A right-angle reducer needs the larger gear of its 4:1 spiral bevel pair. Measure from the point where the two axes cross, plus along the output shaft.

- Mating pinion: 12 teeth, outer module 3.2, face 22, right-hand spiral of 25°, pressure angle 20° in the transverse section (18.3° square to the teeth), addendum 1.1 modules, profile shift +0.35. The axes meet at 90°.
- Shaft: seat 45.04 from 0 to 46, with a 14 x 9 x 40 key standing 3.5 proud, and a 50 mm collar ending at 0.
- A bearing cone of 40 bore takes the thrust at +47.
- A fixed bearing hub, 90 outside, begins at +48.
- The gear goes in through a 160 mm bore.
- Peak tooth force 7.7 kN at 66 mm radius, in both directions; 200 rpm; oil bath at up to 90 °C.
- 2,000 pieces a year.

7.7 kN on a 22 mm face is 350 N per millimetre of tooth, so the teeth need a hard skin on a tough core: 16MnCr5, case hardened. At 2,000 a year a forged blank pays, since it brings the dished shape close to size with 1.5 mm of stock on the flat machined faces and about 3 mm over the teeth.

Four to one gives 48 teeth, with a left-hand spiral to suit the pinion's. Their addendum is only 0.5 module with a shift of -0.35, to match the long-addendum pinion. The wheel is 154 mm across the tips and passes the 160 bore with almost 3 mm to spare all round.

The hub runs from 11 to 47, so thrust goes straight into the bearing cone. The rim ends at 32, 16 mm short of the fixed hub. Between hub and rim the front is dished back to 21, which leaves an 11 mm web. The bore is ground to 45 for a 0.04 mm shrink fit, and the keyway is broached right through.

The hub's front stands back at +11 to let the tooth cutter pass. The blades of a face mill run on past the inner ends of the teeth in the plane of the tooth roots, which meets the hub's outside at about +10. They clear the hub by about 1 mm, where a hub that reached forward to the collar at 0 would stand 10 mm in their way. The shaft's designer is asked for a loose steel ring 11 mm long, 45.1 in the bore, 60 outside and slotted for the key, which goes on before the wheel and fills the gap to the collar. With the key in the middle of its seat, the hub still holds 25 of the 26 mm of its straight flanks.

CAD program (build123d, mm):

```python
"""Bevel wheel. The origin is the apex of the pitch cone."""

import functools
import math
from build123d import *

LEAD = 0.5  # lead-in chamfer
PRESSURE_ANGLE = 20
BEVEL_M, BEVEL_PINION_Z, BEVEL_WHEEL_Z, BEVEL_W, BEVEL_SPIRAL = 3.2, 12, 48, 22, 25
BEVEL_ADDENDA, BEVEL_DEPTH, BEVEL_SHIFT, BEVEL_ROOT_R = (1.1, 0.5), 1.8, 0.35, (0.38, 0.55)  # in modules, pinion first
BEVEL_BACKLASH = 0.04
BEVEL_CONE = BEVEL_M * math.hypot(BEVEL_PINION_Z, BEVEL_WHEEL_Z) / 2
BEVEL_MEAN = BEVEL_CONE - BEVEL_W / 2
BEVEL_ANGLE = math.degrees(math.atan2(BEVEL_PINION_Z, BEVEL_WHEEL_Z))
OUTPUT_BEARING_AT = 47
BEVEL_SEAT = 45
BEVEL_KEY = (14, 9, 40, 5.5)


def tan(degrees):
    return math.tan(math.radians(degrees))


def polar(r, degrees):
    return r * math.cos(math.radians(degrees)), r * math.sin(math.radians(degrees))


def stepped(*steps, inside=False, lead=LEAD):
    """The (radius, z) line of steps (diameter, from, to), with a lead-in on every edge that stands out."""
    way, line = -1 if inside else 1, []
    for k, (d, start, end) in enumerate(steps):
        for z, into, other in ((start, 1, k - 1), (end, -1, k + 1)):
            rise = way * (d - steps[other][0]) / 2 if 0 <= other < len(steps) else math.inf
            c = min(lead, 0.6 * rise)
            line += [(d / 2 - way * c, z), (d / 2, z + into * c)][::into] if c > 0 else [(d / 2, z)]
    return line


def half_section(points, blend=0):
    """A closed (radius, z) outline to revolve about Z; blend rounds its corners."""
    with BuildSketch(Plane.XZ) as section:
        Polygon(*points, align=None)
        if blend:
            fillet([v for v in section.vertices() if v.X > 0], blend)
    return section.sketch


def turned(outer, inner=None):
    return half_section(outer + (inner or [(0, outer[0][1]), (0, outer[-1][1])])[::-1])


def turn_off(line, air):
    """Takes off what lies between a turned line and the level z = air."""
    revolve(half_section([*line, (line[-1][0], air), (line[0][0], air)]), Axis.Z, mode=Mode.SUBTRACT)


def keyway_top(key, bore):
    return bore / 2 + key[1] - key[3] + 0.3


def keyway(key, bore, z0, z1):
    with Locations((0, 0, z0)):
        Box(keyway_top(key, bore), key[0], z1 - z0, align=(Align.MIN, Align.CENTER, Align.MIN), mode=Mode.SUBTRACT)


BEVEL_WHEEL = (BEVEL_WHEEL_Z, 90 - BEVEL_ANGLE, BEVEL_ADDENDA[1], -BEVEL_SHIFT, 180 / BEVEL_WHEEL_Z, -1, 0, BEVEL_ROOT_R[1])


def bevel_tip(gear, distance):
    """(radius, z) of the tip cone at a distance from the apex."""
    height = gear[2] * BEVEL_M * distance / BEVEL_CONE
    return polar(distance, 90 - gear[1])[0] + polar(height, gear[1])[0], polar(distance, 90 - gear[1])[1] - polar(height, gear[1])[1]


def bevel_gap_plane(gear, distance):
    """Square to the pitch line of the gap over +X: x runs across the gap and y up the tooth."""
    along = Vector(polar(1, 90 - gear[1])[0], 0, polar(1, 90 - gear[1])[1])
    return Plane(along * distance, x_dir=(0, -1, 0), z_dir=along)


def bevel_flank(gear, count=7):
    """A spherical involute flank as (across, up) at the outer end, from the root to above the tip."""
    teeth, pitch, addendum, shift = gear[:4]
    pitch = math.radians(pitch)
    base = math.asin(math.sin(pitch) * math.cos(math.radians(PRESSURE_ANGLE)))
    involute = lambda cone: math.acos(math.cos(cone) / math.cos(base)) / math.sin(base) - math.acos(math.tan(base) / math.tan(cone)) if cone > base else 0
    half_tooth = (math.pi / 2 + 2 * shift * tan(PRESSURE_ANGLE) - BEVEL_BACKLASH / BEVEL_M) / teeth
    plane, points = bevel_gap_plane(gear, BEVEL_CONE), []
    for k in range(count):
        cone = pitch + math.atan((addendum - BEVEL_DEPTH + (BEVEL_DEPTH + 0.15) * k / (count - 1)) * BEVEL_M / BEVEL_CONE)
        turn = math.pi / teeth - half_tooth - involute(pitch) + involute(cone)
        ray = Vector(math.sin(cone) * math.cos(turn), -math.sin(cone) * math.sin(turn), math.cos(cone))
        point = plane.to_local_coords(ray * (BEVEL_CONE / ray.dot(plane.z_dir)))
        points.append((point.X, point.Y))
    return points


def bevel_gap_line(gear, count):
    """Points at even steps round a gap at the outer end: down one flank, over the rounded root and up the other."""
    flank = bevel_flank(gear, 11)
    other = [(-x, y) for x, y in flank]
    with BuildSketch() as section:
        with BuildLine():
            Spline(flank)
            Line(flank[-1], other[-1])
            Spline(other[::-1])
            Line(other[0], flank[0])
        make_face()
        fillet(section.vertices().group_by(Axis.Y)[0], gear[7] * BEVEL_M)
    line = Wire(section.edges().sort_by(Axis.Y)[:-1])
    points = [tuple(line @ (k / (count - 1)))[:2] for k in range(count)]
    return points if points[0][0] > 0 else points[::-1]


def bevel_twist(gear, distance):
    """Degrees by which a gap has wound round the axis; it crosses the cone's lines at the spiral angle all along."""
    return gear[5] * math.degrees(tan(BEVEL_SPIRAL) * math.log(distance / BEVEL_MEAN) / math.sin(math.radians(gear[1])))


def bevel_point(gear, point, distance):
    """Where a point of the gap's line lies at a distance from the apex."""
    crown = gear[6] * (2 * (distance - BEVEL_MEAN) / BEVEL_W) ** 2
    across, (along, out) = point[0] + crown * math.tanh(2 * point[0]), polar(1, gear[1])
    ray, z = complex(BEVEL_CONE * out + point[1] * along, -across), BEVEL_CONE * along - point[1] * out
    size = distance / math.hypot(abs(ray), z)
    ray *= size * complex(*polar(1, bevel_twist(gear, distance)))
    return ray.real, ray.imag, z * size


BEVEL_CUT = (BEVEL_CONE - BEVEL_W - 3, BEVEL_CONE + 3)


def bevel_gap_section(gear, line, distance):
    """The gap, cut square to the cone's line at that distance, and closed above the tips."""
    plane, points = Plane(Rot(0, 0, bevel_twist(gear, distance)) * bevel_gap_plane(gear, distance).location), []
    for point in line:
        reach = distance
        for _ in range(6):
            reach *= distance / Vector(bevel_point(gear, point, reach)).dot(plane.z_dir)
        points.append(Vector(bevel_point(gear, point, reach)).project_to_plane(plane))
    lid = [points[-1], points[-1] + plane.y_dir * 1.5, points[0] + plane.y_dir * 1.5, points[0]]
    return Wire([Edge.make_spline(points, parameters=list(range(len(points)))), *(Edge.make_line(a, b) for a, b in zip(lid, lid[1:]))])


def cut_bevel_gaps(gear):
    line = bevel_gap_line(gear, 41)
    gap = Solid.make_loft([bevel_gap_section(gear, line, BEVEL_CUT[0] + (BEVEL_CUT[1] - BEVEL_CUT[0]) * k / 6) for k in range(7)])
    with PolarLocations(0, gear[0], gear[4]):
        add(gap, mode=Mode.SUBTRACT)


CROWN_TOE, CROWN_HEEL = bevel_tip(BEVEL_WHEEL, BEVEL_CONE - BEVEL_W), bevel_tip(BEVEL_WHEEL, BEVEL_CONE)
BEVEL_HUB_L, BEVEL_RIM_BACK, BEVEL_WEB, FORGE_STOCK = OUTPUT_BEARING_AT, 32, 21, 1.5
BEVEL_HUB_FRONT = 11  # 1 mm behind the plane of the tooth roots, in which the cutter's blades pass the hub; a loose ring fills the gap to the shaft's collar
BEVEL_FORGING = [(0, BEVEL_HUB_FRONT - FORGE_STOCK), (32.5, BEVEL_HUB_FRONT - FORGE_STOCK), (34, BEVEL_WEB), (53, BEVEL_WEB), (55.5, CROWN_TOE[1] - 2 * FORGE_STOCK), (CROWN_HEEL[0] + FORGE_STOCK + 0.5, CROWN_HEEL[1] - 2 * FORGE_STOCK + 0.5),
                 (CROWN_HEEL[0] + FORGE_STOCK + 2.5, BEVEL_RIM_BACK + FORGE_STOCK), (37, BEVEL_RIM_BACK + FORGE_STOCK), (35, BEVEL_HUB_L + FORGE_STOCK), (0, BEVEL_HUB_L + FORGE_STOCK)]
BEVEL_WHEEL_FACE = [(CROWN_TOE[0] - 2, CROWN_TOE[1] * (1 - 2 / CROWN_TOE[0])), CROWN_HEEL, (CROWN_HEEL[0], BEVEL_RIM_BACK + 3), (CROWN_HEEL[0] + 8, BEVEL_RIM_BACK + 3)]
BEVEL_WHEEL_BACK = [(0, BEVEL_HUB_L), (32.5, BEVEL_HUB_L), (33, BEVEL_HUB_L - LEAD), (33, BEVEL_RIM_BACK + 2), (35, BEVEL_RIM_BACK), (CROWN_HEEL[0] + 8, BEVEL_RIM_BACK)]
BEVEL_WHEEL_BORE = stepped((BEVEL_SEAT, BEVEL_HUB_FRONT, BEVEL_HUB_L), inside=True, lead=1)


@functools.cache
def bevel_wheel_forging():
    with BuildPart() as forging:
        with BuildSketch(Plane.XZ) as section:
            Polygon(*BEVEL_FORGING, align=None)
            fillet([v for v in section.vertices() if v.X > 0 and abs(v.Y - BEVEL_WEB) < 0.1 or abs(v.X - 37) < 0.1], 4)
            fillet([v for v in section.vertices() if any(math.dist((v.X, v.Y), BEVEL_FORGING[k]) < 0.1 for k in (1, 4, 5, 8))], 2)
        revolve(axis=Axis.Z)
    return forging.part


with BuildPart() as wheel:
    add(bevel_wheel_forging())
    turn_off([(0, BEVEL_HUB_FRONT), (40, BEVEL_HUB_FRONT)], -10)
    turn_off(BEVEL_WHEEL_FACE, -10)
    turn_off(BEVEL_WHEEL_BACK, BEVEL_HUB_L + 10)
    revolve(turned(BEVEL_WHEEL_BORE), Axis.Z, mode=Mode.SUBTRACT)
    keyway(BEVEL_KEY, BEVEL_SEAT, BEVEL_HUB_FRONT, BEVEL_HUB_L)
    cut_bevel_gaps(BEVEL_WHEEL)

result = wheel.part
```
